Please design the underside guard for the drive motors of a tracked mower. It closes the gap between two frame side plates and takes the scrapes when the machine runs over stones and stumps.

Measure from the floor under the track axis, x forward. The side plates' inner faces are 270 apart, and their lower edge is at z 155. Each has 6.6 mm holes at x -390 and -190, z 169. Two motors, 104 in diameter, lie side by side above, from x -70 back to -270, with their lowest point at z 188. The gearboxes begin at x -70. Other guards end at x -440.

The machine with its rider, 4.1 kN, may come to rest on a stump. A dent is acceptable; touching a motor is not. The guard must come off from below, with no tool reaching inside. Keep 130 of ground clearance. 400 a year.

This is a shallow tray bent from 3 mm S235: laser-cut, with two flanges turned up inside the side plates. It is 269 wide, so 0.5 of play each side lets it slide up past coated plates.

The flanges carry M6 clinch nuts at the four hole positions. The bolts go in from outside, and nothing has to be held inside.

The floor's underside is at z 147, 8 below the side plates, so the tray takes the rubbing and their edges do not. It runs from x -420 to -80, covering all but the front 10 of the motors and stopping short of the gearboxes.

The last 20 of the floor at each end is turned up by 45 degrees. A floor that ended in a bare square edge, 8 below the side plates, would catch on a stump that slides along the plates. The lips lift the edges by 14, to z 161, up between the side plates. They are as wide as the tray, and the flanges stop a slit of 3 short of them, at x -400 and -100, so the flanges' ends are shielded too. The lips are bent first, as the flanges would be in the punch's way. The front edge has 25 of space under the motors, so the stump must be tried there too.

It will not stay flat on a stump. 4.1 kN in the middle of the span makes 276 N m; on a strip as wide as the span that is far beyond yield. The protection is the 38 of space between the tray's floor and the motors, which gives a dent somewhere to go. A drop onto a stump should confirm it.

The model, in FreeCAD:

```python
"""Belly plate."""

import math
import FreeCAD as App
import Part
from FreeCAD import Vector

SHEET = 3
SHEET_R = 4
CLINCH = {4: (5.4, 7.9, 2), 6: (8.7, 11, 4)}  # self-clinching nuts: hole, body, height
FRAME_Y = 135  # inner face of the frame sides
BELLY_X, BELLY_Z, BELLY_BOLTS = (-420, -80), 147, [(-390, 169), (-190, 169)]
FIT_Y = FRAME_Y - 0.5  # outside of the tray, which slides in between the sides
LIP, FLANGE_X = 14, (-400, -100)  # the floor's ends rise by this at 45 degrees, to slide over stumps; the flanges stop short of them


def bent_sheet(outside, inside, along):
    """A sheet between two runs of corners, extruded and then rounded at its bends."""
    sheet = Part.Face(Part.makePolygon([*outside, *inside[::-1], outside[0]])).extrude(along)
    for corners, radius in ((outside, SHEET_R + SHEET), (inside, SHEET_R)):
        middles = [corner + along * 0.5 for corner in corners[1:-1]]
        bends = [e for e in sheet.Edges if any(e.CenterOfMass.distanceToPoint(m) < 1e-3 for m in middles)]
        sheet = sheet.makeFillet(radius, bends)
    return sheet


(rear, front), top = BELLY_X, BELLY_BOLTS[0][1] + 14

# the floor with its lips
end = SHEET * math.sqrt(0.5)  # the lips' ends are square to the sheet
bend = LIP + SHEET * math.tan(math.radians(22.5))
outside = [(rear, BELLY_Z + LIP), (rear + LIP, BELLY_Z), (front - LIP, BELLY_Z), (front, BELLY_Z + LIP)]
inside = [
    (rear + end, BELLY_Z + LIP + end),
    (rear + bend, BELLY_Z + SHEET),
    (front - bend, BELLY_Z + SHEET),
    (front - end, BELLY_Z + LIP + end),
]
floor = bent_sheet(
    [Vector(x, -FIT_Y, z) for x, z in outside],
    [Vector(x, -FIT_Y, z) for x, z in inside],
    Vector(0, 2 * FIT_Y, 0),
)

# room for the flanges, and a slit at each end
length, width, height = FLANGE_X[1] - FLANGE_X[0] + 2 * SHEET, 2 * (SHEET + SHEET_R + 1), 3 * SHEET
for s in (-1, 1):
    corner = Vector(FLANGE_X[0] - SHEET, s * FIT_Y - width / 2, BELLY_Z - height / 2)
    floor = floor.cut(Part.makeBox(length, width, height, corner))

# the flanges
outside = [(-FIT_Y, top), (-FIT_Y, BELLY_Z), (FIT_Y, BELLY_Z), (FIT_Y, top)]
inner_y = FIT_Y - SHEET
inside = [(-inner_y, top), (-inner_y, BELLY_Z + SHEET), (inner_y, BELLY_Z + SHEET), (inner_y, top)]
flanges = bent_sheet(
    [Vector(FLANGE_X[0], y, z) for y, z in outside],
    [Vector(FLANGE_X[0], y, z) for y, z in inside],
    Vector(FLANGE_X[1] - FLANGE_X[0], 0, 0),
)
plate = floor.fuse(flanges).removeSplitter()

for x, z in BELLY_BOLTS:
    plate = plate.cut(Part.makeCylinder(CLINCH[6][0] / 2, 2 * FRAME_Y, Vector(x, -FRAME_Y, z), Vector(0, 1, 0)))

result = plate
Part.show(result)
```
